A toy robot's gearbox ends in a plastic hexagon, 4 mm across flats and 5.2 mm long, behind a 5.4 mm round shoulder, and this gear takes the drive from there to a gear below the body. With the shoulder as zero and distances outwards, the lower gear (22 teeth, module 1, profile shift −0.35, tip radius 11.65, root 9.4) lies at 22 mm centres, its flange ends at 2 mm and its teeth run from there to 4.6; a stub up to 4 mm across, which turns with the shaft, fills the middle from 5.6 mm to a 7.5 mm flange at 11.9 mm. The gear must not wander along the hexagon, carries 30 mN m at stall, is pushed on by hand, and is needed 200,000 times a year.

Equal speed suits this mesh, so the gear also has 22 teeth. A shift of +0.35 balances its partner's −0.35 at 22 mm. The teeth run from 2.2 to 4.6 mm, which keeps them 0.2 mm off the partner's flange.

To stop it wandering, the hub is made long: from the shoulder at zero to 11.7 mm, where 0.2 mm is left to the outer flange. It needs no clip. Beyond the hexagon the hub opens to about 5 mm, so the stub fits inside, and 1 mm of wall remains.

The stall force is 30/11 = 2.7 N, which is small. Acetal is chosen for low friction rather than strength. Three crush ribs grip the hexagon, and a cone leads it in. The disc is recessed by 1 mm on one face, to a 1.4 mm web. Injection moulding puts all the teeth in one half of the tool, so no parting line crosses them. The bore takes a core from each half, and the two meet at the ribs, so the halves must line up well to keep the teeth true to the bore.

CAD program (build123d, mm):

```python
"""Drive gear. z = 0 is the end of the lower gear's flange, 2 mm outwards from the shoulder, and +z points back to the shoulder. The shoulder and the stub's flange keep the gear in its place."""

import math
from build123d import *

SHAFT_AF = 4
LEAD_IN = 0.3
DRAFT = 1
GRIP, SLIP = 0.2, 0.1  # a push fit grips by crush ribs, which still spring when flattened, and is free between them; both on the diameter
RIB_R, RIB_L, RIB_RAMP = 0.3, 1.8, 0.4
SLEEVE_D, SLEEVE_L = 7, 10
DRIVE = (1, 22, 0.35, 12.3, 10.1)
GEAR_GAP = 0.2
PALE_W = 2.6
OUTER_PLANE = 5.8
TORSO_Y = 21
PLATE_T = 2
PLATE_IN = TORSO_Y - PLATE_T
PLATE_BOSS_L = 2
LAND_H = 0.2
END_PLAY = 0.2
GREEN_Y = (-9, -6.3)
SOCKET_IN = END_PLAY + LAND_H - GREEN_Y[0]
DRIVE_SEAT_Y = 3.8
OUTPUT_HUB_END = SOCKET_IN - 0.4
SOCKET_FLANGE_Y, SOCKET_FLANGE_T, SOCKET_HUB_D = PLATE_IN - PLATE_BOSS_L - END_PLAY, 1.1, 3.8
DOWN = (Align.CENTER, Align.CENTER, Align.MAX)
SIDES = (-1, 1)


def polar(radius, angle):
    return radius * math.cos(math.radians(angle)), radius * math.sin(math.radians(angle))


def outline(*points):
    return Face(Wire.make_polygon(points))


def hexagon(across_flats):
    with BuildSketch() as section:
        RegularPolygon(across_flats / 2, 6, major_radius=False)
    return section.face()


def turned(*points):
    """A solid of revolution about z from (radius, z) points."""
    return Solid.revolve(Plane.XZ * outline(*points), 360, Axis.Z)


def pips(width, count, length=RIB_L):
    """Round crush ribs along z, centred on z = 0, for the wall of a hole that takes something of this width."""
    pip = turned((0, -length / 2 - 2 * RIB_RAMP), (RIB_R, -length / 2), (RIB_R, length / 2), (0, length / 2 + 2 * RIB_RAMP))
    return [Rot(0, 0, 360 * k / count) * Pos(0, (width - GRIP) / 2 + RIB_R) * pip for k in range(count)]


def gripping_bore(section, width, reach):
    """The room of a hole that reaches both ways from z = 0, with three crush ribs there."""
    with BuildPart() as room:
        extrude(section, reach, both=True)
        add(pips(width, 3), mode=Mode.SUBTRACT)
    return room.part


def hex_bore(across_flats, reach):
    return gripping_bore(hexagon(across_flats + SLIP), across_flats, reach)


def half_tooth(gear, radius):
    """Half the angle that a 20 degree involute tooth takes up at a radius, after backlash."""
    module, count, shift = gear[:3]
    pressure = math.radians(20)
    rolled = math.acos(min(1, module * count / 2 * math.cos(pressure) / radius))
    thickness = math.pi / 2 + 2 * shift * math.tan(pressure) - 0.1
    return math.degrees(thickness / count + math.tan(pressure) - pressure - math.tan(rolled) + rolled)


def teeth(gear):
    """The outline of a spur gear with one tooth on +x."""
    module, count, _, tip, root = gear
    foot = max(root, module * count / 2 * math.cos(math.radians(20)))
    radii = (foot, (foot + tip) / 2, tip)
    edges = []
    for k in range(count):
        at = 360 * k / count
        rising, falling = ([polar(r, at + side * half_tooth(gear, r)) for r in radii] for side in SIDES)
        floor = [polar(root, at + half_tooth(gear, foot)), polar(root, at + 360 / count - half_tooth(gear, foot))]
        edges += [Edge.make_three_point_arc(*rising), Edge.make_line(rising[2], falling[2]), Edge.make_three_point_arc(*falling[::-1])]
        if foot > root + 0.05:
            edges += [Edge.make_line(falling[0], floor[0]), Edge.make_line(*floor), Edge.make_line(floor[1], polar(foot, at + 360 / count - half_tooth(gear, foot)))]
        else:
            edges.append(Edge.make_line(falling[0], polar(foot, at + 360 / count - half_tooth(gear, foot))))
    return Face(Wire(edges))


front, seat = OUTER_PLANE - DRIVE_SEAT_Y, OUTER_PLANE - OUTPUT_HUB_END
back = OUTER_PLANE - SOCKET_FLANGE_Y + SOCKET_FLANGE_T + END_PLAY
with BuildPart() as gear:
    extrude(Pos(0, 0, -GEAR_GAP) * teeth(DRIVE), GEAR_GAP - PALE_W)
    with BuildSketch(Plane.XY.offset(-GEAR_GAP)):
        Circle(DRIVE[3] - 3.8)
    extrude(amount=-1, mode=Mode.SUBTRACT)
    with BuildSketch(Plane.XY.offset(-GEAR_GAP - 1)):
        Circle(SLEEVE_D / 2)
    extrude(amount=front + GEAR_GAP + 1, taper=DRAFT)
    with BuildSketch(Plane.XY.offset(-PALE_W)):
        Circle(SLEEVE_D / 2)
    extrude(amount=back + PALE_W, taper=DRAFT / 2)
    add(Pos(0, 0, -GEAR_GAP) * hex_bore(SHAFT_AF, SLEEVE_L), mode=Mode.SUBTRACT)
    add(turned((0, back), (SOCKET_HUB_D / 2 + 0.6, back), (SOCKET_HUB_D / 2 + 0.5, seat), (0, seat)), mode=Mode.SUBTRACT)
    with Locations((0, 0, front)):
        Cone(SHAFT_AF / 2 - 0.2, SHAFT_AF / 2 + LEAD_IN, 0.5, align=DOWN, mode=Mode.SUBTRACT)

result = gear.part
```
